A robot arm hangs in front of its floor stand and tries to tip it forward. Please design the stand's rear lower member so that it also works as ballast.

It lies 381 mm behind the line of the front feet. From there its own weight must give at least 10 N m of righting moment. People carry the stand, so keep this member under 4 kg.

Taking its middle as datum, it joins two 25.4 mm square steel end tubes with inner faces at ±462 mm, and its top and bottom are flush with theirs. Steel uprights, 25.4 mm square, stand on it at ±76.2 mm, and sloping braces from ±219 to ±258 mm. Corner plates lie under it from ±388 mm outward. Indoor use, one piece a year.

Ballast decides this piece. A moment of 10 N m at 381 mm needs 10 / (9.81 × 0.381) = 2.7 kg in a length of 924 mm.

A 25.4 mm square steel tube with a 3 mm wall weighs only 1.9 kg and gives 6.9 N m, so it fails. A solid bar would weigh about 4.7 kg, over the limit. Tube with a 6.35 mm wall weighs 3.2 kg and gives 11.9 N m. The mass then sits inside the section that the neighbours already need, and no separate weight has to be bolted on.

The material is S235, which welds to the rest of the stand. Both ends are sawn square. Since the end tubes close them, a 4 mm hole in the middle of the underside lets the weld gases out.

The model, in CadQuery:

```python
"""Rear rail."""

import cadquery as cq

TUBE, TUBE_WALL, TUBE_CORNER = 25.4, 3, 4
REAR_WALL = 6.35  # the rear rail is of heavy tube, against the arm's weight in front of the feet
RAIL_LENGTH = 924  # as long on the left as on the right
VENT = 4  # lets the weld gases out


def tube_corner(wall):
    return TUBE_CORNER - TUBE_WALL + wall


length = RAIL_LENGTH
wall_holes = (0,)
wall_hole = VENT
wall = REAR_WALL

bore = (
    cq.Workplane("XY")
    .box(length, TUBE - 2 * wall, TUBE - 2 * wall)
    .edges("|X")
    .fillet(tube_corner(wall) - wall)
)
vents = (
    cq.Workplane("XY")
    .pushPoints([(x, 0) for x in wall_holes])
    .circle(wall_hole / 2)
    .extrude(-TUBE)
)
tube = (
    cq.Workplane("XY")
    .box(length, TUBE, TUBE)
    .edges("|X")
    .fillet(tube_corner(wall))
    .cut(bore)
    .cut(vents)
)

result = tube
```
